A surgical arm's cranked main link needs an upper shell over its structure and cable. Datum: x along the link's turning axis from the arm's tilt axis, y sideways, z up.

- Structure: a bar with its top at z = 18, with M3 threads, 9 mm deep, at x 235, y −36 and at x 345, y −63.
- Behind it a fixed round housing, 88 mm across, ends at x = 159; the shell turns against it.
- In front, a drive housing of 82 mm diameter lies along y from −96 to −46, its axis at x 522, z 39.
- The lower shell meets it at z = 3 as far as x = 335; from there the seam rises to z = 39 at x = 480.
- A 5 mm cable runs on top of the bar, up to z = 34.
- A link 68 mm wide, its edges rounded by 1.5 mm, turns on the drive's axis between y −45 and −13. Folded back, its centreline rises 13° to the rear.
- 80 a year, with no mould.

The shell has to change from a round end to a tall, narrow one while it steps sideways. Printing in PA12 makes that free form without a mould; it is then painted.

The section starts as an 84 mm circle at x = 161, 2 mm from the fixed housing, and flows through seven sections, the last of them at x = 515. Round the drive it is cut out to 83 mm, which leaves 0.5 mm, and the shell ends at x = 500. The wall is 2.5 mm, or about 2.2 mm where the side slants most, and the space over the bar takes the cable.

It ends there because that cut runs almost level with the crown over the drive. Carried on to x = 515, the crown would run out to less than 0.2 mm, too thin to print soundly and sharp enough to tear a sterile drape. In the middle the wall stays whole to about x = 505 and thins from there, so x = 500 leaves 5 mm in hand. There the crown has its full 2.5 mm, stands about 2.6 mm off the drive, and has no edge sharper than about 45°. The rim is rubbed round before painting.

Two 10 mm posts stand on the bar. Their M3 × 10 screws grip 4 mm and are sunk from outside. The edge stops 0.2 mm short of the seam.

Beside the drive the shell keeps behind y = −46.8, 1.8 mm clear of the turning link. Near x = 365 its shoulder comes close to that link's edge when fully folded. With sections as full as the drive's end asks for, the gap there would be only about 0.2 mm, and a print can be 0.3 mm out before it is painted, so some shells would rub. The sections at x = 335 and 395 are therefore rounder: that draws the shoulder in by just over 1 mm and leaves at least 1.2 mm, while the seam keeps its width and still meets the lower shell. That spot still needs a trial fit before the shape is frozen.

CAD program (CadQuery, mm):

```python
"""Yaw cover upper."""

import math
import cadquery as cq

CLEAR = {2: 2.4, 2.5: 2.9, 3: 3.4, 4: 4.5, 5: 5.5, 6: 6.6, 8: 9, 10: 11, 12: 13.5}
RECESS = {2: 4.4, 2.5: 5.2, 3: 6.2, 4: 7.8, 5: 9.5, 6: 11, 8: 14.5, 10: 17.5, 12: 20}
CENTRE_X = 840
FORE = 320
FORE_SLOPE = 7
PITCH_X, PITCH_Z = CENTRE_X - FORE * math.cos(math.radians(FORE_SLOPE)), FORE * math.sin(math.radians(FORE_SLOPE))
SPINE_H = 36
YAW_LINK_ROWS = [(161, -42, 42, -42, 42, 2), (215, -54, 30, -40, 40, 2.4), (275, -69, 6, -36, 38, 2.8), (335, -85, -27, -31, 42, 2.8),
                 (395, -95, -47, -30, 53, 3.4), (455, -96, -48.5, -26, 69, 4.2), (515, -96, -49, -8, 80, 4.2)]  # x, y0, y1, z0, z1, fullness; at 335 and 395 it keeps the shoulder off the folded link
YAW_COVER_SCREWS, YAW_COVER_SPLIT = [(235, -36), (345, -63)], ((335, 3), (480, PITCH_Z))
YAW_COVER_END = 500  # x of the upper shell's end, where its crown still has the full wall
PITCH_D = 82
LINK_COVER = 2.5


def polar(r, angle):
    return r * math.cos(math.radians(angle)), r * math.sin(math.radians(angle))


def flowing(rows, wall=0, past=0):
    """A smooth solid along x through rows (x, y0, y1, z0, z1, fullness); with wall, the room inside it."""
    sections = []
    for k, (x, y0, y1, z0, z1, n) in enumerate(rows):
        x += past * ((k == len(rows) - 1) - (k == 0))
        bulge = lambda v: math.copysign(abs(v) ** (2 / n), v)
        points = [cq.Vector(x, (y0 + y1) / 2 + ((y1 - y0) / 2 - wall) * bulge(c), (z0 + z1) / 2 + ((z1 - z0) / 2 - wall) * bulge(s))
                  for c, s in (polar(1, 11.25 + 22.5 * i) for i in range(16))]
        edge = cq.Edge.makeSpline(points, periodic=True, parameters=list(range(17)))
        sections.append(cq.Wire.assembleEdges([edge]))
    return cq.Workplane(obj=cq.Solid.makeLoft(sections))


def screw_cylinders(d, z, depth):
    """Upright cylinders at the cover's screws, from z up."""
    return cq.Workplane("XY", origin=(0, 0, z)).pushPoints(YAW_COVER_SCREWS).circle(d / 2).extrude(depth)


posts = screw_cylinders(10, SPINE_H / 2, 40).intersect(flowing(YAW_LINK_ROWS, 1))

(x0, z0), (x1, z1) = YAW_COVER_SPLIT
seam = [(0, z0), (x0, z0), (x1, z1), (CENTRE_X, z1)]
waste = [*((x, z + 0.2) for x, z in seam), (CENTRE_X, -FORE), (0, -FORE)]
below_seam = cq.Workplane("XZ").polyline(waste).close().extrude(FORE, both=True)

pitch_drive = cq.Workplane("XZ").center(PITCH_X, PITCH_Z).circle((PITCH_D + 1) / 2).extrude(120)

# further on, the drive's cut would leave a feather edge
beyond_end = (
    cq.Workplane("XY", origin=(YAW_COVER_END, 0, 0))
    .box(CENTRE_X - YAW_COVER_END, 2 * FORE, FORE, centered=(False, True, False))
)

result = (
    flowing(YAW_LINK_ROWS)
    .cut(flowing(YAW_LINK_ROWS, LINK_COVER, 1))
    .union(posts)
    .cut(below_seam)
    .cut(pitch_drive)
    .cut(beyond_end)
    .cut(screw_cylinders(CLEAR[3], SPINE_H / 2, 4))
    .cut(screw_cylinders(RECESS[3], SPINE_H / 2 + 4, 40))
)
```
